Each of the two chain saws on the felling head is fed by a small hydraulic ram. I need the pin that holds the ram's base in its clevis: two per machine, 20 a year.

The clevis has a 9.5 mm lug and a 12.7 mm lug, 64.6 mm apart, 86.9 mm over all. Both are reamed to 20 mm. The ram's eye has a 20.1 mm bore and is 64.2 mm wide. The pin goes in from the thinner lug's side, where there is a 44 mm wide face for whatever stops it. A 38 mm washer with a 13.5 mm hole is available for the other end.

The ram swings a little on the pin with every cut. It normally pushes with 7 kN, but with 16 kN if its pressure valve sticks. The pin must not squeeze the lugs together. Sawdust, oil and rain get everywhere.

A bolt would put thread in a lug or pinch the clevis. A headed pin keeps its full diameter through both lugs and the eye.

The shank is 19.92 mm, which turns freely in the reamed holes. It is 88 mm long, 1.1 mm more than the clevis, so the washer at its tip meets the pin and not the lug. The head is 32 mm across and 6 mm thick, and fits on the 44 mm face.

The tip is tapped M12, 22 mm deep, for the screw that holds the washer.

At 16 kN each lug takes 8 kN. With the load spread along the wide eye, the pin's middle sees about 175 N·m, or 225 MPa. 42CrMo4 carries that with plenty in hand and wears better than plain steel. The pin is turned from bar in one clamping and parted off behind the head. The tip has a chamfer to find the holes, and zinc keeps rust from locking it in.

The model, in OpenSCAD:

```openscad
// Clevis pin 20x88.

$fn = 96;

d = 20;
length = 88;
PIN_PLAY = 0.08;
shank = d - PIN_PLAY;

// M12 tapped hole for the end washer's screw
tap = 12;
PITCH = 1.75;
TAP_DRILL = 10.2;
tap_depth = 22;

eps = 0.01;

// A round piece about Z, from corners [diameter, z] of half its section.
module turned(points) {
    rotate_extrude()
        polygon([for (p = points) [p[0] / 2, p[1]]]);
}

// A blind tapped hole that enters at z = 0 and runs up, from its mouth to the drill's point.
module tapping(d, depth) {
    core = TAP_DRILL;
    end = depth + 3 * PITCH;
    turned([
        [0, -eps], [d, -eps], [d, depth], [core, depth],
        [core, end], [0, end + 0.3 * core]
    ]);
}

// A headed pin that keeps its full diameter through both lugs; an end washer is screwed to its tip. The head stands on z = 0.
module clevis_pin(d, length) {
    difference() {
        turned([
            [0, 6], [d + 10, 6], [d + 12, 5], [d + 12, 0],
            [shank, 0], [shank, 1 - length], [shank - 2, -length], [0, -length]
        ]);
        translate([0, 0, -length])
            tapping(tap, tap_depth);
    }
}

clevis_pin(d, length);
```
